An indoor robot rolls on bought swivel castors that stand in round wells in its steel base plate. This part holds one castor above its well. Heights are from the plate's top face, the rest from the castor's swivel axis.

- Castor: M10 stem, 15 mm long, pointing up; head 36 mm across, seated 26.6 mm above the plate.
- Above the plate the turning castor sweeps a radius of 40 mm.
- Well: radius 46 mm. Around it the plate has four M4 threads in a 116 × 20 mm rectangle.
- The stem must also take a lock nut 11.4 mm high.
- Load: up to 300 N upward on the castor's wheel, 22 mm beside the swivel axis.
- Damp air with traces of disinfectant; 2,500 a year.

The castor has to hang from a bridge that its own wheel can turn under. A hat section does this in one laser-cut, bent piece of 3.42 mm S235, powder coated.

Its webs stand 86 mm apart inside, which leaves 3 mm beside the sweep of 40 mm radius. The roof's underside is the castor's seat. With 3.4 mm of roof and 11.4 mm of nut, the 15 mm stem is just used up.

The strip is 40 mm wide, but widens to a 64 mm disc round the stem, where bending is greatest and the 10.5 mm hole takes material away. Taken as a simple beam, the roof sees 300 N × (86 / 4 + 22 / 2) mm = 9.8 N m. The 53.5 mm that remain there give 104 mm³, so the stress is 94 MPa, well below the steel's 235.

The feet reach out to 134 mm, and their corners are cut off by 6 mm.

CAD program (CadQuery, mm):

```python
"""Castor bracket. z = 0 is the ground that the castor rolls on; the base plate's top face is at FLOOR_TOP, 43.42 mm above it."""

import cadquery as cq

PLATE = 3.42
CLEAR = {3: 3.4, 4: 4.5, 5: 5.5, 6: 6.6, 8: 9.2, 10: 10.5}
SHELL_Z0 = 40
FLOOR_TOP = SHELL_Z0 + PLATE
CASTOR_H = 70
HAT_SPAN = 86
HAT_L = 134
HAT_W = 40
HAT_SEAT_D = 64
HAT_CORNER = 6
HAT_HOLES = (116, 20)

a, b = HAT_SPAN / 2, HAT_L / 2

# The section of the bent sheet, with sharp corners
bracket = (
    cq.Workplane("XZ")
    .polyline([
        (-b, FLOOR_TOP),
        (-a, FLOOR_TOP),
        (-a, CASTOR_H),
        (a, CASTOR_H),
        (a, FLOOR_TOP),
        (b, FLOOR_TOP),
        (b, FLOOR_TOP + PLATE),
        (a + PLATE, FLOOR_TOP + PLATE),
        (a + PLATE, CASTOR_H + PLATE),
        (-a - PLATE, CASTOR_H + PLATE),
        (-a - PLATE, FLOOR_TOP + PLATE),
        (-b, FLOOR_TOP + PLATE),
    ])
    .close()
    .extrude(HAT_W / 2, both=True)
)

# Bends: the inside radius is one sheet thickness, the outside radius two
bracket = (
    bracket.edges("|Y")
    .filter(lambda e: abs(e.Center().x) < b - 1 and FLOOR_TOP + 1 < e.Center().z < CASTOR_H + 1)
    .fillet(PLATE)
)
bracket = (
    bracket.edges("|Y and (<Z or >Z)")
    .filter(lambda e: abs(e.Center().x) < b - 1)
    .fillet(2 * PLATE)
)

bracket = (
    bracket.edges("|Z")
    .filter(lambda e: abs(e.Center().x) > b - 1)
    .chamfer(HAT_CORNER)
)

seat = cq.Workplane("XY", origin=(0, 0, CASTOR_H)).circle(HAT_SEAT_D / 2).extrude(PLATE)
top = cq.Workplane("XY", origin=(0, 0, CASTOR_H + PLATE))

result = (
    bracket.union(seat)
    .copyWorkplane(top)
    .rect(*HAT_HOLES, forConstruction=True)
    .vertices()
    .hole(CLEAR[4])
    .copyWorkplane(top)
    .pushPoints([(0, 0)])
    .hole(CLEAR[10])
)
```
